This arm joins a micro servo to the left end of a robot's dozer blade. Datum: the servo's axis where it meets the plane of the blade's end; x inward, mm, blade level.

The servo's horn has its outer face at x 5.2 and an arm 1.5 thick. It tapers from Ø6.8 to Ø4 over 14, points forward 15° below level, and has a screw hole 6 from the axis. Its centre screw, head Ø4, is driven from outside.

The blade's back is 51 ahead. It has a recess 0.8 deep, 3.4 wide and 18.4 high, centred 21.9 below the axis, and holes for 2.2 screws 47 ahead, 16.9 and 26.9 below. These are in a lug that stands 8 out from the blade's back, with its side at x 3.4.

At 17° down the arm must rest on a fixed stop. The stop's face lies 6 behind a line from the axis that then points 62° below level, between 24.7 and 32.3 below the axis.

Loads: 0.16 N m from the servo, 3.6 N on the stop. A wheel turns 19 from the axis. 200 a year.

The stop settles the outline. From the axis the arm drops forward at 45° for 31 mm, and is 12 mm wide at its narrowest. Its head fills out forward to 19 mm from the axis, behind the horn. At 17° down its straight back edge lies flat on the stop. From the elbow an 18 mm high foot runs forward into the blade's recess.

The plate is 3.4 mm thick to suit that recess. The servo's full torque bends the crank with 160 / (3.4 × 12² / 6) = 2 MPa, which is little for PETG.

A boss 3.2 mm high reaches inward to the horn. A pocket 1.4 mm deep in the shape of the horn carries the torque, so the small horn screw only holds the two together. A 4.8 mm hole gives access to the centre screw, and the blade screws' heads are sunk 2 mm.

The arm prints solid, outer face down, with the beads running along it. The boss is wider than the plate, and that step needs supports. So do the ledges in the blade screws' recesses, which open downward.

The model, in build123d:

```python
"""Servo arm. The left arm; a pocket in its boss keys the servo horn."""

from math import cos, radians, sin, tan
from build123d import *

BODY_W = 74
WALL = 2.4
SIDE_X = BODY_W / 2
LEAD_IN, SLIP = 0.4, 0.2  # chamfer at the mouth of a seat; play a side of a printed seat
PILOT = {1.7: 1.35, 2.2: 1.8, 2.9: 2.3}  # holes for thread-forming screws
SMALL_CLEAR, SMALL_HEAD_D, SMALL_HEAD_H = 2.6, 4.8, 2  # hole and counterbore of a 2.2 screw
BLADE_W = 98
BLADE_REACH, BLADE_T, BLADE_HOUSING = 54, 3, 0.8
ARM_T, ARM_END_R, HORN_BOSS_R, HORN_BOSS_T, HORN_DROP = 3.4, 6, 7.4, 3.2, 15
KNUCKLE_L = 19  # from the pivot to the upright front of the arm's head
ARM_DROP, ARM_CRANK, ARM_FOOT_H = 45, 31, 18  # angle and length to the elbow, height at the blade
LUG_L = 8
LUG_SCREW_PITCH = 10
ARM_OUT_X = BLADE_W / 2
ELBOW = (-ARM_CRANK * cos(radians(ARM_DROP)), -ARM_CRANK * sin(radians(ARM_DROP)))
BLADE_BACK = BLADE_T - BLADE_REACH
LUG_SCREWS = [(BLADE_BACK + LUG_L / 2, ELBOW[1] + side * LUG_SCREW_PITCH / 2) for side in (-1, 1)]
HORN_WAY = Vector(0, -cos(radians(HORN_DROP)), -sin(radians(HORN_DROP)))
SPLINE_OUT = 4.7
SPLINE_L = 2.4
HORN_HUB_D = 6.8
HORN_H = 4.5
HORN_L = 14
HORN_TIP_D = 4
HORN_HOLE_AT = 6
HORN_TOP_X = -(SIDE_X + SPLINE_OUT - SPLINE_L + HORN_H)
X, Y, Z = Vector(1, 0, 0), Vector(0, 1, 0), Vector(0, 0, 1)
DOWN = (Align.CENTER, Align.CENTER, Align.MAX)
CUT = Mode.SUBTRACT


def at(origin, z_dir=Z, x_dir=None):
    """A place whose z axis points along z_dir."""
    return Location(Plane(origin, x_dir=x_dir or (Y if abs(z_dir.X) > 0.5 else X), z_dir=z_dir))


def seat(d, depth):
    """Cuts a hole with a lead-in, down from each current location."""
    Cylinder(d / 2, depth, align=DOWN, mode=CUT)
    Cone(d / 2, d / 2 + LEAD_IN, LEAD_IN, align=DOWN, mode=CUT)


def bore(d, depth):
    """Cuts a plain hole down from each current location."""
    Cylinder(d / 2, depth, align=DOWN, mode=CUT)


def teardrop(root_r, tip_r, length):
    """Two circles along x and the tangents between them."""
    lean = (root_r - tip_r) / length
    nx, ny = lean, (1 - lean ** 2) ** 0.5
    with BuildSketch() as outline:
        Polygon((root_r * nx, -root_r * ny), (length + tip_r * nx, -tip_r * ny),
                (length + tip_r * nx, tip_r * ny), (root_r * nx, root_r * ny), align=None)
        Circle(root_r)
        with Locations((length, 0)):
            Circle(tip_r)
    return outline.sketch


def arm_plate():
    """The cranked left arm about its pivot: outer face on x = 0, inner face toward +x."""
    foot, heel, drop = BLADE_BACK - BLADE_HOUSING, BLADE_BACK + LUG_L, radians(HORN_DROP)
    with BuildPart() as plate:
        with BuildSketch(Plane.YZ) as outline:
            with Locations((ELBOW[0] / 2, ELBOW[1] / 2)):
                SlotCenterToCenter(ARM_CRANK, 2 * ARM_END_R, rotation=ARM_DROP)
            Polygon((foot, ELBOW[1] - ARM_FOOT_H / 2), (heel, ELBOW[1] - ARM_FOOT_H / 2), (ELBOW[0], ELBOW[1] - ARM_END_R),
                    (ELBOW[0] + ARM_END_R, ELBOW[1] + ARM_FOOT_H / 2), (foot, ELBOW[1] + ARM_FOOT_H / 2), align=None)
            Polygon((0, 0), (-ARM_END_R * sin(drop), ARM_END_R * cos(drop)), (-KNUCKLE_L, ARM_END_R / cos(drop) - KNUCKLE_L * tan(drop)),
                    (-KNUCKLE_L, ELBOW[1]), align=None)
            chamfer(outline.vertices().group_by(Axis.X)[0], LEAD_IN)
        extrude(amount=ARM_T)
        with Locations(*[at((0, y, z), -X) for y, z in LUG_SCREWS]):
            bore(SMALL_CLEAR, ARM_T)
            bore(SMALL_HEAD_D, SMALL_HEAD_H)
    return plate.part


plate, floor = arm_plate(), ARM_OUT_X + HORN_TOP_X
boss = teardrop(HORN_BOSS_R, HORN_TIP_D / 2 + WALL, HORN_L)
pocket = teardrop(HORN_HUB_D / 2 + SLIP / 2, HORN_TIP_D / 2 + SLIP / 2, HORN_L)
with BuildPart() as arm:
    add(plate)
    extrude(at((ARM_T, 0, 0), X, HORN_WAY) * boss, amount=HORN_BOSS_T)
    extrude(at((floor, 0, 0), X, HORN_WAY) * pocket, amount=ARM_T + HORN_BOSS_T - floor, mode=CUT)
    chamfer(arm.faces().sort_by(Axis.X)[-1].inner_wires()[0].edges(), LEAD_IN)
    with Locations(at((floor, 0, 0), X)):  # over the horn's centre screw
        bore(SMALL_HEAD_D, floor)
    with Locations(at(HORN_WAY * HORN_HOLE_AT + X * floor, X)):
        seat(PILOT[2.2], floor)

result = arm.part
```
